Laboratory staff draw this shelf out of a vacuum drying oven to load it. It slides on two level flanges, whose front ends are the datum.
- Support flanges: 236 mm apart, 235 long. Webs beside them stand 276 apart.
- Upper flanges: 258 apart, undersides 15 above the support, starting 104 behind the datum. They hold a drawn shelf down.
- Fingers, one each side: 258 apart, 7 high, rear faces 9 in front of the datum.
- The shelf stops when pushed home, and again after 120 mm of draw. Tilted up 5°, it comes out without tools.
- The chamber's back wall is 242 behind the datum.
- Load: a 230 x 200 mm tray, 20 kg in all, home or drawn.
- Vessels 100 mm tall stand on the next shelf, 130 lower.
- Under vacuum, heat comes through the flanges and by radiation, from walls at up to 200 °C.
- Wiped with alcohol. 2,000 a year.

The samples are warmed through this sheet, so I choose aluminium, which spreads heat well. It is 2 mm 5052, laser cut, bent twice and tumbled.

The front is 254 wide and passes between the fingers with 2 mm each side. Behind it the shelf widens to 272, and these shoulders meet the fingers after 120 mm. Tilted 5° about its rear, the shelf lifts its shoulders by about 125 x sin 5° = 11 mm, enough to clear 7 mm fingers.

The front lip turns down; its bend stops on the flanges' ends. The rear lip turns up to 14 mm above the support, 1 mm below the upper flanges. Fully drawn, it still has 12 mm under them.

The lips also stiffen the span. Flat sheet would sag 5 x 196 x 236³ / (384 x 70,000 x 160) = 3 mm between the flanges. Fully drawn, I expect about 8 mm of droop at 20 kg, still to be tested.

The model, in build123d:

```python
"""Shelf. The front lip turns down and stops on the flanges' ends; the rear lip turns up. The narrower front runs between the fingers, as far as its shoulders.

y runs to the rear from the front lip's face, which lies 4 mm in front of the datum when the shelf is home; z runs up from the sheet's top, 2 mm above the support.
SHELF_Y and SHELF_STOP_Y are counted from a plane 26 mm in front of the datum."""

from build123d import *

BEND_R = 1
CORNER_R = 2
SHELF_W = 272
SHELF_D = 240
SHELF_T = 2
SHELF_LIP = 14
SHELF_LIP_R = 8
SHELF_Y = 22
SHELF_RAIL_T = 2
SHELF_STOP_W = 11
SHELF_STOP_Y = 17
SHELF_OUT = SHELF_D / 2
SHELF_FRONT_W = SHELF_W - 2 * (SHELF_STOP_W - SHELF_RAIL_T)  # passes between the fingers
X, Y, Z = (1, 0, 0), (0, 1, 0), (0, 0, 1)
CUT, MIDDLE = Mode.SUBTRACT, [(0, 0)]


def prism(sketch, axis, start, end, mode=Mode.ADD):
    plane = {X: Plane.YZ.offset(start), Y: Plane.XZ.offset(-start), Z: Plane.XY.offset(start)}[axis]
    extrude(plane * sketch, amount=end - start, dir=axis, mode=mode)


def pads(axis, start, end, w, h, r=0, places=MIDDLE, mode=Mode.ADD):
    with BuildSketch() as sketch:
        with Locations(*places):
            RectangleRounded(w, h, r) if r else Rectangle(w, h)
    prism(sketch.sketch, axis, start, end, mode)


def windows(axis, start, end, w, h, r=0, places=MIDDLE):
    pads(axis, start, end, w, h, r, places, CUT)


def fold(axis, start, end, t, *corners, r=BEND_R):
    """Bent sheet. The corners lie on one face, with the metal on their left; a third value is that bend's own inner radius."""
    face = [Vector(c[:2]) for c in corners]
    ways = [(b - a).normalized() for a, b in zip(face, face[1:])]
    lefts = [Vector(-w.Y, w.X) for w in ways]
    other = [p + (a + b) * (t / (1 + a.dot(b))) for p, a, b in zip(face, lefts[:1] + lefts, lefts + lefts[-1:])]
    with BuildSketch() as section:
        Polygon(*face, *other[::-1], align=None)
        for k in range(1, len(face) - 1):
            radius = corners[k][2] if len(corners[k]) > 2 else r
            inner, outer = (other[k], face[k]) if ways[k - 1].cross(ways[k]).Z > 0 else (face[k], other[k])
            fillet(section.vertices().sort_by_distance(inner)[0], radius)
            fillet(section.vertices().sort_by_distance(outer)[0], radius + t)
    prism(section.sketch, axis, start, end)


shoulder = SHELF_STOP_Y + SHELF_OUT - SHELF_Y
with BuildPart() as shelf:
    fold(X, -SHELF_W / 2, SHELF_W / 2, SHELF_T, (SHELF_D - SHELF_T, SHELF_LIP - SHELF_T), (SHELF_D - SHELF_T, 0), (0, 0), (0, -SHELF_LIP), r=SHELF_T)
    windows(Z, -SHELF_LIP, 0, SHELF_W - SHELF_FRONT_W, 2 * shoulder, BEND_R, [(-SHELF_W / 2, 0), (SHELF_W / 2, 0)])
    front, *_, rear = shelf.edges().filter_by(Axis.Y).group_by(Axis.Z)
    fillet(front, SHELF_LIP_R)
    fillet(rear, CORNER_R)

result = shelf.part
```
